- Cover over the status lamps of a palm-sized classroom quadcopter. It must glow evenly and be seen from every side.
- It sits in an oval opening of the frame, 27.1 x 51.5 mm. Heights are from the top of the ledge inside that opening.
- The ledge is 1.0 mm thick. It has four gaps, each 4.4 mm wide, 11.5 mm to either side and 13 mm fore and aft of the oval's middle, square to the oval's edge. Through them the underside of the opening's collar can be reached, at -1.0 mm.
- The main board's top is at -3.5 mm and must not be touched.
- Room above: 13 mm.
- Goes in from above by hand, without tools or glue.
- The 63 g aircraft may fall on it from 1.5 m.
- 50,000 a year; the mould opens in one direction only.

Light and falls pick the material: milky PC spreads the lamps' light and is tough. I injection mould it with a 1.05 mm wall.

The outline is 26.8 x 51.2 mm, which leaves 0.15 mm all round in the opening. A straight skirt 1.5 mm high stands on the ledge, so a blow from above goes into the frame and not into the board. Over it a round cap rises another 6.7 mm, 8.2 mm in all, high enough to be seen from the side.

Four hooks, 4.0 mm wide, pass through the ledge's gaps. Their barbs stand 0.5 mm proud of the outline, so 0.35 mm catches under the collar, with 0.2 mm of height to spare for springing out. The hooks end 1.3 mm above the board. They are short, so the skirt has to give with them as they pass. The mould reaches the barbs from outside the skirt, without a side action.

The model, in build123d:

```python
"""Dome. Heights count from the ground on which the aircraft stands, so the ledge's top is at z = 26.6. The oval's middle is at x = 0, y = 0.8, and the nose points to -y."""

import functools
import math
from build123d import *

CORNERS = [(1, -1), (-1, -1), (-1, 1), (1, 1)]  # front left, front right, rear right, rear left
WALL = 1.0
DOME_W = 26.8
DOME_L = 51.2
DOME_Y = 0.8
DOME_RIM = 28.1
DOME_TOP = 34.8
DOME_SEAT = 26.6
DOME_WALL = 1.05
DOME_HOOK_Y, DOME_HOOK_W, DOME_HOOK_TIP, DOME_BARB = 13.0, 4.0, 24.4, 0.5
DOME_CATCH, DOME_CREST = DOME_SEAT - WALL - 0.2, 0.2  # the barbs' ledges, with room to spring out under the collar, and the height of their crests


def heading(sx, sy):
    return math.degrees(math.atan2(sy, sx))


def dome_hooks():
    """Where the dome's four hooks lie on its outline, with x pointing outward."""
    a, b = DOME_W / 2, DOME_L / 2
    x = a * math.sqrt(1 - (DOME_HOOK_Y / b) ** 2)
    return [Location((sx * x, DOME_Y + sy * DOME_HOOK_Y, 0), (0, 0, heading(sx * x / a**2, sy * DOME_HOOK_Y / b**2))) for sx, sy in CORNERS]


def oval_cap(inset, foot):
    """The dome's body from foot upward: a round cap on a short skirt, drawn out lengthwise."""
    radius, rim, top = DOME_W / 2 - inset, DOME_RIM - 0.5 * inset, DOME_TOP - inset
    sphere = (radius**2 + (top - rim) ** 2) / (2 * (top - rim))
    with BuildPart() as cap:
        with BuildSketch(Plane.XZ):
            with BuildLine():
                Polyline((0, top), (0, foot), (radius, foot), (radius, rim))
                RadiusArc((radius, rim), (0, top), -sphere)
            make_face()
        revolve(axis=Axis.Z)
    stretch = (DOME_L / 2 - inset * 1.1) / radius
    return Pos(0, DOME_Y) * cap.part.solid().rotate(Axis.Z, 45).transform_geometry(Matrix([[1, 0, 0, 0], [0, stretch, 0, 0], [0, 0, 1, 0], [0, 0, 0, 1]]))


@functools.cache
def make_dome():
    """It is pressed in from above and stands on the frame's ledge; four hooks catch under the collar, clear of the main board."""
    catch, face, back = DOME_CATCH, 0.03, -DOME_WALL - 0.15
    with BuildPart() as hook:
        with BuildSketch(Plane.XZ):
            Polygon((back + 0.1, DOME_HOOK_TIP), (-0.1, DOME_HOOK_TIP), (DOME_BARB, catch - DOME_CREST), (DOME_BARB, catch), (face, catch), (face, DOME_RIM - 0.05), (back, DOME_RIM - 0.05), align=None)
        extrude(amount=DOME_HOOK_W / 2, both=True)
    with BuildPart() as dome:
        add(oval_cap(0, DOME_SEAT))
        add(oval_cap(DOME_WALL, DOME_SEAT - WALL), mode=Mode.SUBTRACT)
        with Locations(*dome_hooks()):
            add(hook.part)
    return dome.part


result = make_dome()
```
